A wafer lift stands on a vacuum chamber on two of these blocks; its handles pivot on them. Datum: rear end (y), roof (z), outer face (x).
- End plate, 112.5 mm deep, at z 30, with M5 threads at y 7 and 105.5, x 6.35.
- M6 roof studs at y 18.15 and 94.35, x 6.35.
- Only an insulating sole, 86 × 9.8 × 3 mm, centred between those studs, may touch the 100 °C roof.
- A 10.03 mm handle stud at y 42.5, z 19, its head at x 12.7.
- The handle's stop: M3 screw at y 55.5, z 19; two 3 × 12 mm pins, 4 mm proud, at y 53.5, z 14 and 24.
- 150 N on the handle, 55.5 mm out; 1.5 kN on a pin.
- One part for both sides, 200 a year.

The block has to hold up the lift, anchor a handle and keep its own metal off a hot roof. I mill it from 12.7 mm aluminium 6061-T6, which is the distance the stud's head asks for, and anodise it.

It is 29.5 mm high and starts 0.5 mm above the roof. A pocket 10 mm wide and 2.5 mm deep holds the sole, with 1.35 mm walls beside it. The M5 screws enter from below, and their 9.5 mm counterbores end 10 mm above the roof, so the heads stay clear of it.

All cross holes go right through, and the stud's bore has a lead-in at both ends. Stud and pins can therefore be pressed in from either side, and one part serves left and right. The stud gets the full width as its seat. Each pin sits 8 mm deep in a 2.98 mm hole: 1,500 N / (3 × 8) = 62 MPa on the aluminium on average. It is several times that at the hole's mouth, so this is to be load tested. There is also a plain 6.8 mm hole at y 29.5.

The model, in FreeCAD:

```python
"""Standoff block.

x = 0 is the middle of its thickness, 6.35 mm in from the outer face; y runs from the rear end and z up from the roof.
"""

import FreeCAD as App
import Part
from FreeCAD import Vector

UP = Vector(0, 0, 1)
DOWN = Vector(0, 0, -1)
LEFT = Vector(-1, 0, 0)
RIGHT = Vector(1, 0, 0)
CLEAR = {3: 3.4, 4: 4.5, 5: 5.5, 6: 6.6}
EDGE, LEAD_IN = 0.4, 0.5  # broken edges, and the mouths of seats
DEPTH = 112.5
STOCK = 12.7
FOOT_H = 30
FOOT_SCREW_PITCH, FOOT_SINK_D, FOOT_SINK = 98.5, 9.5, 10
FOOT_SCREW_Y = [(DEPTH + s * FOOT_SCREW_PITCH) / 2 for s in (-1, 1)]
MOUNT_PITCH = 76.2  # the chamber's four M6 studs
MOUNT_Y = [(DEPTH + s * MOUNT_PITCH) / 2 for s in (-1, 1)]
SOLE_T = 3
SOLE_PROUD = 0.5
SOLE_SEAT = 10
DOWEL_FIT = 0.02
PIVOT_Y, PIVOT_Z = 42.5, 19
STUD_D = 10
SWIVEL_SCREW, SPARE_HOLE_D = 13, 6.8  # either side of the pivot
SWIVEL_PINS = [(-2, s * 5) for s in (-1, 1)]  # y, z from the stop's screw
PIN_D = 3
PIN_TIGHT = PIN_D - DOWEL_FIT


def holes(points, out, d, depth):
    """Holes into the face that looks along out."""
    return [Part.makeCylinder(d / 2, depth, Vector(*p), -out) for p in points]


def counterbored(points, out, d, through, sink_d, sink_depth):
    return holes(points, out, CLEAR[d], through) + holes(points, out, sink_d, sink_depth)


def lead_in(point, out, d):
    """The cone at the mouth of a bore."""
    return Part.makeCone(d / 2 + LEAD_IN, d / 2, LEAD_IN, Vector(*point), -out)


def slot(y0, y1, width, height):
    """A slot along y, between the centres of its ends, standing on z = 0."""
    r = width / 2
    a, b = Vector(r, y0, 0), Vector(r, y1, 0)
    c, d = Vector(-r, y1, 0), Vector(-r, y0, 0)
    outline = Part.Wire([
        Part.LineSegment(a, b).toShape(),
        Part.Arc(b, Vector(0, y1 + r, 0), c).toShape(),
        Part.LineSegment(c, d).toShape(),
        Part.Arc(d, Vector(0, y0 - r, 0), a).toShape(),
    ])
    return Part.Face(outline).extrude(Vector(0, 0, height))


block = Part.makeBox(STOCK, DEPTH, FOOT_H - SOLE_PROUD, Vector(-STOCK / 2, 0, SOLE_PROUD))
# The edges around both side faces
block = block.makeChamfer(EDGE, [e for e in block.Edges if abs(e.CenterOfMass.x) > STOCK / 4])

cuts = holes([(STOCK / 2, PIVOT_Y + SWIVEL_SCREW, PIVOT_Z)], RIGHT, 3, STOCK)
cuts += holes([(STOCK / 2, PIVOT_Y - SWIVEL_SCREW, PIVOT_Z)], RIGHT, SPARE_HOLE_D, STOCK)
# Pivot stud and stop pins are pressed in, from either side
cuts += holes([(STOCK / 2, PIVOT_Y, PIVOT_Z)], RIGHT, STUD_D, STOCK)
for out in (LEFT, RIGHT):
    cuts.append(lead_in((out.x * STOCK / 2, PIVOT_Y, PIVOT_Z), out, STUD_D))
cuts += holes([(STOCK / 2, PIVOT_Y + SWIVEL_SCREW + y, PIVOT_Z + z) for y, z in SWIVEL_PINS], RIGHT, PIN_TIGHT, STOCK)
# The chamber's studs pass right through; the block's own screws and its sole are sunk in from below
cuts += holes([(0, y, FOOT_H) for y in MOUNT_Y], UP, CLEAR[6], FOOT_H)
cuts += counterbored([(0, y, 0) for y in FOOT_SCREW_Y], DOWN, 5, FOOT_H, FOOT_SINK_D, FOOT_SINK)
cuts.append(slot(MOUNT_Y[0], MOUNT_Y[1], SOLE_SEAT, SOLE_T))

for tool in cuts:
    block = block.cut(tool)

result = block.removeSplitter()
Part.show(result)
```
